Five drives in a robot arm each need a hollow shaft, 5,000 a year, that joins a frameless motor's rotor (4 N m peak, up to 3,500 rpm) to a gear's input shaft of 25.012 mm diameter and 21.5 mm bore, which enters its front end by 13.5 mm and must come out again for repair. Measured back from that end, it carries the rotor's 36 mm bore from 3.5 to 18.5 mm, a 30 x 42 x 7 bearing that takes thrust both ways from 22 to 29 mm, a 0.8 mm snap ring behind it, a 1.5 N m brake disc with flats 29.2 mm apart from 30 to 34 mm, and an encoder ring of 30 E7 bore (at least 30.04 mm) from there to the rear end at 42.5 mm. A slowly turning 20 mm tube passes through, on a 20 x 27 x 4 bearing that sits in the last 4 mm.

Everything here is concentric, so I turn it from 42CrMo4 and grind the seats. The input shaft is held by shrinkage: the bore is 24.968 mm, 0.044 mm under the shaft. That gives about 39 MPa over the 12.6 mm between the chamfers, and π/2 x 25² x 12.6 x 39 x 0.12 = 58 N m of grip against 4 N m, with no key to upset the balance.

Behind that seat the bore narrows to 23 mm. It stops the input shaft, yet leaves 0.75 mm of its end face showing, enough for a drift to push it out.

Outside, a 39 mm collar stops the rotor and a 32 mm shoulder stops the bearing. A groove 0.5 mm deep takes the snap ring. Two flats, 0.4 mm deep, drive the brake disc.

The tail is the weak place. Round the tube's bearing its wall is only 1.5 mm, and 1.1 mm at the flats. An encoder ring pressed on there would squeeze the bearing, so the tail is left at a size over which the ring slides and is bonded.

The model, in FreeCAD:

```python
"""Motor shaft. Its front end lies at z = -31.5, its rear end at z = -74."""

import FreeCAD as App
import Part
from FreeCAD import Vector

PLAY = 0.5
FIT = 0.02
TIGHT = 0.006
shaft_r, shrink, drift_r, shaft_end = 12.5, 0.022, 11.5, -45
rear_bearing = (21, 7)
stator_top, stator_foot, winding, motor_back = -31.5, -53.5, 4.5, -59.5
rotor_bore, tail_r, tail_end, tube_bearing_r = 18, 15, -74, 13.5
THIN_BEARING = 4
FLAT = 0.4
CLIP_GROOVE = 0.9
CLIP_DEPTH = 0.5


def half(*points):
    """Half the section of a turned shape, from corners (radius, z) or (radius, z, chamfer)."""
    corners = []
    for before, corner, after in zip(points[-1:] + points[:-1], points, points[1:] + points[:1]):
        here = Vector(corner[0], 0, corner[1])
        if corner[2:]:
            corners += [here + (Vector(p[0], 0, p[1]) - here).normalize() * corner[2] for p in (before, after)]
        else:
            corners.append(here)
    return Part.Face(Part.makePolygon(corners + corners[:1]))


def rear_seat():
    """Foot and top of the motor's fixed bearing, which takes the wave generator's thrust both ways."""
    return motor_back - 1, motor_back - 1 + rear_bearing[1]


shoulder, tail, bore = stator_foot + winding - 1, tail_r + TIGHT, shaft_r + TIGHT - shrink
(back, front), groove = rear_seat(), tail_r - CLIP_DEPTH

section = half(
    (tube_bearing_r - TIGHT, tail_end, 0.3), (tail, tail_end, 0.3),
    (tail, back - CLIP_GROOVE), (groove, back - CLIP_GROOVE), (groove, back), (tail, back),
    (tail, front), (tail_r + 1, front), (tail_r + 1, shoulder - 2),
    (rotor_bore + 1.5, shoulder - 2), (rotor_bore + 1.5, shoulder),
    (rotor_bore - FIT, shoulder), (rotor_bore - FIT, stator_top, 0.5),
    (bore, stator_top, 0.5), (bore, shaft_end), (drift_r, shaft_end),
    (drift_r, tail_end + THIN_BEARING + PLAY), (tube_bearing_r - 1, tail_end + THIN_BEARING + PLAY),
    (tube_bearing_r - 1, tail_end + THIN_BEARING), (tube_bearing_r - TIGHT, tail_end + THIN_BEARING),
)
shaft = section.revolve(Vector(0, 0, 0), Vector(0, 0, 1), 360)

# two flats drive the brake's disc
flats = [
    Part.makeBox(2, tail_r, back - CLIP_GROOVE - tail_end, Vector(x - 1, -tail_r / 2, tail_end))
    for x in (tail_r - FLAT + 1, -(tail_r - FLAT + 1))
]

result = shaft.cut(flats).removeSplitter()
Part.show(result)
```
